The track beam of a slope mower is an inverted steel channel, 77 mm wide and 66 mm deep inside, with 4 mm inner bend radii. On a side slope, up to 480 N pushes sideways on a wheel axle that lies 34 mm below the underside of the channel's top, and tries to fold the channel out of square. This part stops that.

It stands across the channel, 190 mm from the beam's middle. The nearest wheel rim comes to 204 mm from the middle, and the track's guide horns pass 94 mm below the underside of the top. Mud and water get in from below. We need 1,600 a year.

A flat plate across the channel is the stiffest way to hold two walls square to a top, and it needs no fold. I cut it by laser from 3 mm S235, which welds well to the beam.

It is 76 mm wide, so it slips between the walls with 0.5 mm on each side for the weld. Both upper corners are cut off by 6 mm to clear the 4 mm bend radii; the openings also let water through. It is 60 mm deep and stops 6 mm short of the walls' lower edges, which leaves room for a weld there.

If one plate takes all of the side load, the moment is 480 N × 34 mm = 16 N m. At the top edge, where the cut corners leave a section of 3 × 64 mm, that is about 8 MPa, so stress doesn't set the thickness. At 3 mm it stands 12.5 mm clear of the wheel.

The model, in OpenSCAD:

```openscad
// Beam diaphragm. Keeps the channel square beside each idler; y = 0 is its top edge

$fn = 96;

PLATE = 4;
SHEET = 3;
WELD_GAP = 0.5;
BEAM_W = 85;
BEAM_UP = 38;
BEAM_DOWN = 32;

x = BEAM_W / 2 - PLATE - WELD_GAP;
low = 2.5 * PLATE - BEAM_UP - BEAM_DOWN;

module diaphragm() {
    linear_extrude(SHEET)
        polygon([
            [x - 6, 0], [x, -6], [x, low],
            [-x, low], [-x, -6], [-(x - 6), 0]
        ]);
}

diaphragm();
```
